Four signal lamps of an electricity meter sit on a circuit board at mains potential, and their light has to reach the front of the case while water and fingers stay out (IP54, double insulated). The polycarbonate front cover is 2.5 mm thick and has four openings of 6 x 3 mm in a row, 12.2 mm apart; the lamps are surface-mounted behind the centres of these openings, on a board whose face is 12.5 mm behind the cover's inner face. A part that serves all four is wanted, 200,000 times a year.

Light must cross 12.5 mm without opening a path to the live board. One moulding in smoked, light-passing polycarbonate does this for all four lamps, and one weld to the cover replaces four.

A strip, 46 x 6 mm and 1.2 mm thick, lies behind the openings and overlaps them by at least 1.5 mm. A ridge 0.3 mm high runs round its edge; ultrasound melts it into the cover, which is of the same polymer, and so seals all the openings together.

Four blocks of 5.8 x 2.8 mm fill the openings with 0.1 mm of play. They are 2.3 mm high and end 0.2 mm below the cover's face.

Toward the board, a round leg under each block picks up the light of its own lamp. The legs are 2.8 mm thick at the root and taper by 1 degree for the mould. After welding they end 1.9 mm from the board, which leaves room for the lamps.

The part in OpenSCAD (millimetres):

```openscad
// Light pipe.

$fn = 96;

FRONT = 63;
WALL = 2.5;
DRAFT = 1;
PLAY = 0.2;
ROOF = FRONT - WALL;
LAMP = [6, 3];
LAMPS = [for (i = [0:3]) [12.2 * (i - 1.5), 0]];
LENS_T = 1.2;
LAMP_STRIP = [46, 6];
// energy directors of the ultrasonic welds, drawn before they melt flat
RIDGE_W = 0.5;
RIDGE_H = 0.3;
LENS_Z = ROOF - RIDGE_H;
BOARD_Z = 46.4;
BOARD_T = 1.6;
BOARD_TOP = BOARD_Z + BOARD_T;
eps = 0.01;

module plate(size, r = 0, grow = 0) {
    w = size[0] + 2 * grow;
    h = size[1] + 2 * grow;
    if (r > 0)
        offset(r = r) square([w - 2 * r, h - 2 * r], center = true);
    else
        square([w, h], center = true);
}

// A rounded plate with sloping sides, from z1 to z2; size and r are those at z = 0.
module sloped_plate(size, r, z1, z2, slope) {
    hull()
        for (x = [-1, 1], y = [-1, 1])
            translate([x * (size[0] / 2 - r), y * (size[1] / 2 - r), z1])
                cylinder(h = z2 - z1, r1 = r + z1 * slope, r2 = r + z2 * slope);
}

// The ridge that starts an ultrasonic weld, along the edge of a rounded plate.
module director(size, r) {
    slope = tan(30);
    w = RIDGE_W / 2;
    difference() {
        sloped_plate([size[0] + 2 * w, size[1] + 2 * w], r + w, 0, RIDGE_H, -slope);
        sloped_plate([size[0] - 2 * w, size[1] - 2 * w], r - w, -eps, RIDGE_H + eps, slope);
    }
}

module light_legs(places, d, clear = 1.6) {
    length = LENS_Z - BOARD_TOP - clear - LENS_T;
    for (p = places)
        translate([p[0], p[1], -LENS_T])
            mirror([0, 0, 1])
                cylinder(h = length, r1 = d / 2, r2 = d / 2 - length * tan(DRAFT));
}

module pipe() {
    translate([0, 0, -LENS_T])
        linear_extrude(LENS_T)
            plate(LAMP_STRIP, r = 1);
    for (p = LAMPS)
        translate(p)
            linear_extrude(WALL - PLAY)
                plate(LAMP, grow = -0.1);
    light_legs(LAMPS, 2.8);
    director([LAMP_STRIP[0] - 1.2, LAMP_STRIP[1] - 1.2], 0.8);
}

pipe();
```
